In a spring balancer for a robot's shoulder, this rod links the plate under the springs to the eye on the arm's crank. Measured from the floor of the plate's recess, which is 40.05 mm across and 12 deep, the floor of the eye's socket lies at 498 mm; that socket is 40.05 across and 3 deep. An M20 tie rod runs through the middle and clamps the three together with 100 kN. The springs pull with 22 to 38 kN. The rod slides 115 mm through a greased bronze bush bored 40.08, past a wiper lip, three shifts a day in a dusty welding shop. The maker builds 1,500 balancers a year, with one rod in each.

Bush and wiper ask for a hard, smooth 40 mm surface, and the tie rod asks for a hollow piece. Hardened and ground hollow shafting is sold with both, so the rod is a 498 mm length sawn off, its ends ground square so that the clamp does not bend it.

The 7 mm wall leaves a 26 mm bore, 3 mm clear all round the M20. Its section is 726 mm², against 245 for the tie rod, so the tie rod feels only 245 / 971 = a quarter of each change in spring force. That protects its threads from fatigue.

The clamp presses the tube with at most 100,000 / 726 = 138 MPa. The nut is tightened against the springs' first 22 kN, so at their full pull about 100 − 22 − 0.75 × 16 = 66 kN of it remains, and the joints never open. The ends need no thread or shoulder, only a 1 mm chamfer round the outside, with its edges smoothed. Sharp corners would cut the wiper's lip as that slips on over the rod, and could catch on the small radius that a turning tool leaves round the floors of recess and socket. The chamfer leaves 603 mm² of each end face, which the clamp presses with at most 100,000 / 603 = 166 MPa.

The part in build123d (millimetres):

```python
"""Balancer rod."""

from functools import cache
from build123d import *

ADD, CUT = Mode.ADD, Mode.SUBTRACT


def circle(d, x=0, y=0):
    return Face(Wire.make_circle(d / 2, Plane((x, y, 0))))


def slab(sketch, z0, z1, at=Plane.XY, draft=0, mode=ADD):
    """Extrudes a sketch from z0 to z1 above a plane; with draft it narrows toward z1."""
    face, way = at.offset(z0).location * sketch, at.z_dir * (1 if z1 > z0 else -1)
    return extrude(face if face.normal_at().dot(way) > 0 else -face, abs(z1 - z0), taper=draft, mode=mode)


ROD_D = 40
ROD_WALL = 7
ROD_LENGTH = 498
ROD_CHAMFER = 1  # round the outside of both ends, its edges smoothed: the wiper's lip slips on over it


@cache
def make_balancer_rod():
    with BuildPart() as part:
        slab(circle(ROD_D), 0, ROD_LENGTH)
        chamfer(part.edges().filter_by(GeomType.CIRCLE), ROD_CHAMFER)
        slab(circle(ROD_D - 2 * ROD_WALL), 0, ROD_LENGTH, mode=CUT)
    return part.part


result = make_balancer_rod()
```
